- Reinforces a 4 mm steel side wall where a robot's wheel axle is bolted on. Each robot has four; 200 a year.
- Datum: the axle's centre on the wall's outer face, in mm.
- The axle housing has a 72 pilot, 8 long, and a flange with six M8 screws on a 102 circle, one of them level with the centre. The screws reach 8 past the flange.
- The wall's lower edge is 80 below the centre. A stiff rail runs behind it from 120 above, and a sheet flange hangs outside it down to 124 above.
- A motor bolt's washer comes within 66 of the centre line, 106 above the centre. An idler's washer comes within 101, level with the centre.
- Worst wheel load: 1,860 N up, acting 225 outboard, and 1,120 N sideways, 190 below: 630 N m.
- The housing comes off for new bearings; the pad stays on the wall.

A 630 N m moment loads the worst of six screws with 2 x 630 / (6 x 0.051) = 4.1 kN. The 4 mm wall would offer an M8 only three threads, so the pad is 10 mm S235, tapped through, and welded on.

It is 200 mm tall, from 78 below the axle to 122 above. That takes the moment from the floor's edge to the rail, where a short pad would bend the bare wall between them.

The foot is 152 mm wide, but the top narrows to 108. At the motor bolt's height the half width is then 56 mm, which clears the washer by 10; straight sides would run into it.

The laser cuts the blank. Bore and threads are then milled in one set-up, so the screws stay true to the pilot. The bore is 72.3 mm: 0.3 of play, in case the weld pulls it in.

The part in CadQuery (millimetres):

```python
"""Axle pad."""

import cadquery as cq

PAD_CORNERS, PAD_T, PAD_PCD = [(76, -78), (54, 122)], 10, 102  # about the axle: the pad carries the wheel's moment from the floor up to the rail
PAD_BORE = 72.3


def both_halves(points):
    return [*points, *((-x, y) for x, y in reversed(points) if x)]


result = (
    cq.Workplane("XY")
    .polyline(both_halves(PAD_CORNERS))
    .close()
    .extrude(PAD_T)
    .edges("|Z")
    .fillet(10)
    .faces(">Z")
    .workplane(origin=(0, 0, 0))
    .cskHole(PAD_BORE, PAD_BORE + 1, 90)
    .faces(">Z")
    .workplane(origin=(0, 0, 0))
    .polarArray(PAD_PCD / 2, 0, 360, 6)
    .hole(8)
)
```
